Cover for a 50 W gear motor that stands square on a tilting barrel. People also grab it to tilt the head. Distances are from the barrel's axis along the motor.
- Barrel: 116 mm outside, with a recess 16 mm wide across and 109 mm long, its floor at 53 mm.
- Motor: 42 mm in diameter, terminals end at 124.5 mm; it needs air.
- Two pillars with M3 threads end at 130 mm, 25 mm either side of the motor axis, across the barrel.
- A hand pushes sideways near the free end with 55 N.
- An upright wall lies in the plane of the barrel's axis, open for the barrel to 59.5 mm above and below it. The motor side rises from that axis by 4 to 28 degrees as the head tilts, and the cover must never touch the wall.
- Wiped with ethanol; 300 a year.

I make it a round ABS cup with 2.4 mm walls, tapering from 104 mm at the barrel to 99 mm at the end, which gives the mould its draft.

The open end is cut as a saddle that fits the barrel with 0.2 mm of play. I keep the cup out of the wall's opening, and that decides where it may begin. At 28 degrees its upper edge lies at 28 x cos 28° - 52 x sin 28° = 0.3 mm from the wall's plane, so the sides start 28 mm out and no nearer. The edge is then 52 x cos 28° + 28 x sin 28° = 59.1 mm above the axis, just below the opening's upper rim, and 0.5 mm from the wall itself. That margin is thin and has to be checked on the first mouldings.

A sideways push would bend the long pillars if they held the cover alone. Two tongues, 15.7 mm wide, therefore drop about 5 mm into the barrel's recess and take the push there. Two countersunk M3 screws through short bosses only hold the cover down. The end is a grille of slots 2.2 mm wide in two rows, with a bridge across the middle, so air gets out and fingers stay out.

The model, in FreeCAD:

```python
"""Motor cover. z = 0 is the barrel's axis, which runs along y; the motor points to -z, so distances out from the axis are negative here."""

import FreeCAD as App
import Part
from FreeCAD import Vector

PLASTIC_WALL = 2.4
BARREL_R = 58
MOTOR_Z = -10
PILLAR_X = 25
PILLAR_L = 120
KEYWAY, KEYWAY_Z = (16, 109), -53  # takes the tongues of the motor cover, by which a hand tilts the head
COWL_R, COWL_ROOT, COWL_END, GRILLE_R = 52, -28, -139, 31


def rounded_cone(r1, r2, z1, z2, fillet):
    """A cone about z with its lower rim rounded."""
    cone = Part.makeCone(r1, r2, z2 - z1, Vector(0, 0, z1))
    rim = [e for e in cone.Edges if abs(e.CenterOfMass.z - z1) < 0.01]
    return cone.makeFillet(fillet, rim)


def cowl_body():
    body = rounded_cone(COWL_R - 2.5, COWL_R, COWL_END, COWL_ROOT, 3.5)
    body = body.fuse(Part.makeCone(GRILLE_R, GRILLE_R + 0.3, 0.6, Vector(0, 0, COWL_END - 0.6)))
    for x in (-PILLAR_X, PILLAR_X):
        body = body.cut(Part.makeCone(3.35, 1.7, 1.65, Vector(x, 0, COWL_END - 0.6)))
    return body.removeSplitter()


inner = COWL_END + PLASTIC_WALL
cover = cowl_body()
cover = cover.cut(rounded_cone(COWL_R - 2.5 - PLASTIC_WALL, COWL_R - PLASTIC_WALL, inner, COWL_ROOT, 1.2))

# saddle, with a tongue at each crown
saddle = Part.makeCylinder(BARREL_R + 0.2, 120, Vector(0, -60, 0), Vector(0, 1, 0))
tongue_w = KEYWAY[0] - 0.3
saddle = saddle.cut(Part.makeBox(tongue_w, 120, 8, Vector(-tongue_w / 2, -60, KEYWAY_Z - 0.3 - 8)))
cover = cover.cut(saddle)

# grille
slots = []
for i in range(12):
    for y in (-19.5, 19.5):
        x = (i - 5.5) * 4.6
        slots.append(Part.makeBox(2.2, 30, 4, Vector(x - 1.1, y - 15, inner - 4)))
grille = Part.makeCompound(slots).common(Part.makeCylinder(GRILLE_R - 2, 4, Vector(0, 0, inner - 4)))
cover = cover.cut(grille)

# bosses that stand on the ends of the pillars
pillar_end = MOTOR_Z - PILLAR_L
for x in (-PILLAR_X, PILLAR_X):
    cover = cover.fuse(Part.makeCone(3.6, 3.4, pillar_end - inner, Vector(x, 0, inner)))
    cover = cover.cut(Part.makeCylinder(1.7, pillar_end - COWL_END, Vector(x, 0, COWL_END)))

result = cover.removeSplitter()
Part.show(result)
```
